- First gear of a pool robot's traction drive, running in the open in pool water.
- Datum: the inner end of its bush, on the shaft's axis; distances run outward.
- Shaft: hexagon, 14 across flats. Clips on it, 23 across, lie just inside 0 and from 17.0 outward.
- Bush: plastic, bore 20.15 at 0 widening to 20.3 at 7. Its flange ends at 8.3.
- Meshes with a 27-tooth idler, module 2, 20 degrees, at 45 centre distance. The idler's teeth lie from 8.8 to 16.8 and are thinned by 0.15 for backlash.
- A foam block begins at 23.5.
- 1.9 N m at 70 rpm, 3.5 N m when stalled. Both directions, sand in the water, no grease.
- 30,000 a year.

No grease and gritty water call for a plastic that slides well, so this is moulded acetal. The centre distance settles the teeth: 2 x 45 / 2 - 27 = 18.

At a stall the teeth carry 3.5 / 0.018 = 194 N. On 8 mm of face that is 194 / (8 x 2 x 0.31) = 39 MPa in bending, acceptable for a short stall; at rated torque it is 21 MPa. The teeth are thinned by 0.15 mm, like the idler's, for 0.3 mm of backlash, so grit and swelling don't jam them.

Gear and journal are one piece. The journal tapers from 20 to 19.8 mm, matches the bush's draft and runs with about 0.3 mm of play. The hexagon bore is 14.1 mm at the outer face and widens inward for the core pin.

A ring-shaped recess 5 mm deep in the outer face keeps the body from becoming one thick lump that would sink as it cools.

The model, in FreeCAD:

```python
"""Pinion. Its axis is z, which runs outward; the inner end of its bush, the brief's 0, is at z = 158.5."""

import math
import FreeCAD as App
import Part
from FreeCAD import Vector

CORE_DRAFT = 0.6  # on pins, journals and seats
JOURNAL_D = 20
PIN_AF = 14
BUSH_X0 = 158.5
MODULE, BACKLASH, GEAR_X, GEAR_W = 2, 0.3, 167.3, 8
PINION_TEETH = 18


def slope(degrees):
    return math.tan(math.radians(degrees))


def polar(r, degrees, z):
    return Vector(r * math.cos(math.radians(degrees)), r * math.sin(math.radians(degrees)), z)


def regular(across_flats, z, sides=6):
    corners = [polar(across_flats / 2 / math.cos(math.pi / sides), 360 * k / sides, z) for k in range(sides)]
    return Part.makePolygon(corners + corners[:1])


def boss(d, z0, z1, draft):
    """A round boss or core pin, d across at z0; it narrows toward z1 by its draft."""
    height = abs(z1 - z0)
    return Part.makeCone(d / 2, d / 2 - height * slope(draft), height, Vector(0, 0, z0), Vector(0, 0, math.copysign(1, z1 - z0)))


def gear_outline(teeth, z):
    """Involute teeth; the first points along x."""
    pitch = MODULE * teeth / 2
    base, root, tip = pitch * math.cos(math.radians(20)), pitch - 1.25 * MODULE, pitch + MODULE

    def involute(r):
        return math.tan(math.acos(base / r)) - math.acos(base / r)

    def half(r):
        return math.degrees((math.pi * MODULE - BACKLASH) / 4 / pitch + involute(pitch) - involute(max(r, base)))

    radii = [root + (tip - root) * k / 4 for k in range(5)]
    flanks = [[polar(r, 360 * k / teeth + s * half(r), z) for r in radii[::-s]] for k in range(teeth) for s in (-1, 1)]
    edges = []
    for flank, following in zip(flanks, flanks[1:] + flanks[:1]):
        curve = Part.BSplineCurve()
        curve.interpolate(flank)
        edges.append(curve.toShape())
        edges.append(Part.LineSegment(flank[-1], following[0]).toShape())
    return Part.Wire(edges)


gear = Part.Face(gear_outline(PINION_TEETH, GEAR_X)).extrude(Vector(0, 0, GEAR_W))

journal = boss(JOURNAL_D, GEAR_X, BUSH_X0, draft=CORE_DRAFT)
journal = journal.makeChamfer(0.5, [e for e in journal.Edges if e.CenterOfMass.z < BUSH_X0 + 0.01])
pinion = gear.fuse(journal).removeSplitter()

z0, z1 = GEAR_X + GEAR_W + 1, BUSH_X0 - 1
seat = Part.makeLoft([
    regular(PIN_AF + 0.1, z0),
    regular(PIN_AF + 0.1 + 2 * (z0 - z1) * slope(CORE_DRAFT), z1),
], True, True)
pinion = pinion.cut(seat)

groove = boss(27, GEAR_X + GEAR_W, GEAR_X + 3, draft=2).cut(boss(JOURNAL_D, GEAR_X + GEAR_W, GEAR_X + 3, draft=-2))
pinion = pinion.cut(groove)

result = pinion
Part.show(result)
```
